Four supports carry the goods bin of a robot above a 3 mm steel deck, so 6,000 are needed a year. Seen from the deck's top face, a curved rack on the door passes under the bin's edge and reaches 24 mm high; the bin must clear it by about 3 mm. The bin lies on a 3 mm plate, which rests on the supports. Deck and plate have 4.5 mm holes in line with each support. Bin and goods press down with about 120 N in all, and a guest may push goods against the walls. The bin must be unscrewed from above without a spanner below.

Height is what this part is for. At 24 mm it puts the plate's top, and with it the bin's underside, 27 mm above the deck, 3 mm over the rack.

The load is small: even if one support took all 120 N, its section of 114 mm² would see 1 MPa. The diameter of 12.7 mm is chosen for a broad foot, so that the bin doesn't rock, and leaves more than 4 mm of wall round the thread. Aluminium bar is light, cuts quickly and needs no coating indoors.

An M4 thread runs right through. One screw enters from the deck and another from the bin, so the upper one can be undone alone. With 9 mm of screw from below and 6 mm from above, the tips stay 9 mm apart. Both ends are faced, with 0.5 mm chamfers outside and a small countersink at each mouth.

CAD program (build123d, mm):

```python
"""Bin spacer."""

from build123d import *

SKIRT_Z = 32
DOOR_SHOULDER_Z = 848
DOOR_SHOULDER_R = 48
DOOR_TOP = DOOR_SHOULDER_Z + DOOR_SHOULDER_R
SLOT_Z0 = 282
WALL = 3
THICK = 6.35
DECK = 3.04
CLEAR = {3: 3.4, 4: 4.5, 5: 5.5, 6: 6.6}  # ISO 273 medium
PITCH = {3: 0.5, 4: 0.7, 5: 0.8, 6: 1, 8: 1, 12: 1, 16: 1}  # from M8 up, the fine threads of sensors and buttons
CASTER_H = 100
PILLAR_D, PILLAR_L = 15.875, 99.5  # 5/8 inch bar
CASTER_PLATE_TOP = CASTER_H + THICK
DECK_Z = CASTER_PLATE_TOP + PILLAR_L
DECK_TOP = DECK_Z + DECK
STANDOFF_L = 102
HEAD_Z = 915
BIN_SPACER_L = 24
ROLLER_D = 10
ROLLER_H = 5.5
PIN_D = 5
STOP = (9.525, 22)
ARM_Z = DOOR_TOP - WALL - DECK
STANDING = (Align.CENTER, Align.CENTER, Align.MIN)
FLIP = Rot(180, 0, 0)


def drill(d, points, depth=None):
    with Locations(*points):
        Hole(d / 2, depth)


MOUTH = 0.3  # chamfer at the mouth of a hole


def rod(d, length, thread=0, tapped=0, bore=0, edge=0.5):
    """A chamfered rod: bored or tapped through, or tapped so deep at both ends."""
    with BuildPart() as piece:
        Cylinder(d / 2, length, align=STANDING)
        chamfer(piece.edges().filter_by(GeomType.CIRCLE), edge)
        if hole := bore or thread:
            with Locations(FLIP, (0, 0, length)):
                CounterSinkHole(hole / 2, hole / 2 + MOUTH, tapped or length, counter_sink_angle=90)
        if tapped:
            drill(thread - PITCH[thread], [(0, 0, 0), (0, 0, length)], tapped + 3 * PITCH[thread])
    return piece.part


RODS = {
    "pillar": dict(d=PILLAR_D, length=PILLAR_L, thread=6, tapped=19),
    "pillar_spacer": dict(d=PILLAR_D, length=CASTER_H - SKIRT_Z, bore=CLEAR[6]),
    "scan_standoff": dict(d=PILLAR_D, length=STANDOFF_L, thread=6, tapped=15),
    "sill_spacer": dict(d=9.525, length=SLOT_Z0 - WALL - DECK_TOP, thread=4, tapped=11),
    "bin_spacer": dict(d=12.7, length=BIN_SPACER_L, thread=4),
    "door_stop": dict(d=STOP[0], length=STOP[1], thread=4),
    "pivot_cap": dict(d=PILLAR_D, length=HEAD_Z - ARM_Z, thread=5),
    "roller": dict(d=ROLLER_D, length=ROLLER_H, bore=PIN_D + 0.1, edge=0.4),
}

result = rod(**RODS['bin_spacer'])
```
